Two racks side by side on a sliding steel channel turn the shaft that moves a circuit breaker in and out of its cradle. They also hold the breaker in when a short circuit throws it outward.

Measured from the shaft's axis, with the breaker connected:

- The mating sector has module 2, 20° teeth, a pitch radius of 20 mm and a width of 12 mm. One tooth points straight down.
- The channel's floor, to which the rack is fixed for good, is 27 mm below.
- The drive nut's rear face is 81 mm to the front; the channel ends 15 mm to the rear.
- Sideways there is room from 6 to 19 mm off the drive screw's axis, as the channel's flat floor ends there on the left; the sector's middle is at 13 mm.
- The channel moves 27.7 mm to the rear to withdraw the breaker.
- Tooth load in a fault: 4.85 kN on each rack.

Yearly need: 2,400. Greased, indoors.

Tooth strength decides the steel. 4850 N on a module 2 tooth 12 mm wide gives 4850 / (12 × 2) × 2.4 = 485 MPa at the root, with 2.4 as the form factor of the rack's tooth. The sector's tooth is thinner at the root: with 3.1 it bears 630 MPa. 42CrMo4, bought quenched and tempered, yields at about 900 MPa. The teeth are cut in that state, so nothing warps in hardening afterwards. The rack is preheated before it is welded to the channel.

Eight tooth gaps, from 37.7 mm in front of the axis to 6.3 mm behind it, cover the 27.7 mm of travel with teeth to spare at both ends. One gap lies right under the axis, where the sector's tooth points when connected. The gaps are 0.2 mm wider than the nominal tooth.

The bar is 9 mm high, which leaves 4.5 mm of solid steel under the roots. It runs on without teeth to 1 mm from the nut, and so stiffens the channel along the way that the force takes.

The model, in build123d:

```python
"""Rack. Its pitch line lies on z = 0, with a gap at y = 0. Its plain shank stiffens the channel up to the nut."""

from math import dist, pi, radians, tan
from build123d import *

def about(middle, size):
    return middle - size / 2, middle + size / 2


BASE_T = 3
CROSS_SHAFT = (221, 33)
MODULE = 2
SECTOR_TEETH = 20
RACK_W = 12
PITCH_R = MODULE * SECTOR_TEETH / 2
NUT_Y = 128
NUT_L = 24
CUT = Mode.SUBTRACT
AXES = {"x": Vector(1, 0, 0), "y": Vector(0, 1, 0), "z": Vector(0, 0, 1)}
VIEWS = {"x": Plane.YZ, "y": Plane.XZ, "z": Plane.XY}
THROUGH = (-600, 600)


def view(axis, at):
    return Plane(AXES[axis] * at, VIEWS[axis].x_dir, VIEWS[axis].z_dir)


def pull(sketch, axis, span, mode):
    extrude(sketch.sketch, amount=span[1] - span[0], dir=AXES[axis], mode=mode)


def outline(corners):
    """A face through corners (u, v) or (u, v, radius)."""
    if sum(a[0] * b[1] - b[0] * a[1] for a, b in zip(corners, [*corners[1:], corners[0]])) < 0:
        corners = corners[::-1]
    with BuildSketch() as face:
        Polygon(*[c[:2] for c in corners], align=None)
        for radius in sorted({c[2] for c in corners if len(c) > 2}):
            spots = [c[:2] for c in corners if c[2:] == (radius,)]
            fillet([v for v in face.vertices() if any(dist((v.X, v.Y), s) < 1e-4 for s in spots)], radius)
    return face.sketch


def oblong(u, v, radius=0):
    return [(a, b, radius) if radius else (a, b) for a, b in ((u[0], v[0]), (u[1], v[0]), (u[1], v[1]), (u[0], v[1]))]


def prism(axis, span, *outlines, mode=Mode.ADD):
    faces = [outline(corners) for corners in outlines]
    with BuildSketch(view(axis, span[0])) as sketch:
        add(faces)
    pull(sketch, axis, span, mode)


def block(x, y, z, mode=Mode.ADD):
    prism("z", z, oblong(x, y), mode=mode)


flank, half = tan(radians(20)), pi * MODULE / 4 + 0.1
root, tip = half - 1.25 * MODULE * flank, half + MODULE * flank
with BuildPart() as rack:
    block(about(0, RACK_W), (NUT_Y + NUT_L / 2 + 1 - CROSS_SHAFT[0], 12), (BASE_T + 3 + PITCH_R - CROSS_SHAFT[1], MODULE))
    prism("x", THROUGH, *[[(y - root, -1.25 * MODULE), (y + root, -1.25 * MODULE), (y + tip, MODULE), (y - tip, MODULE)]
                          for y in (k * pi * MODULE for k in range(-6, 2))], mode=CUT)

result = rack.part
```
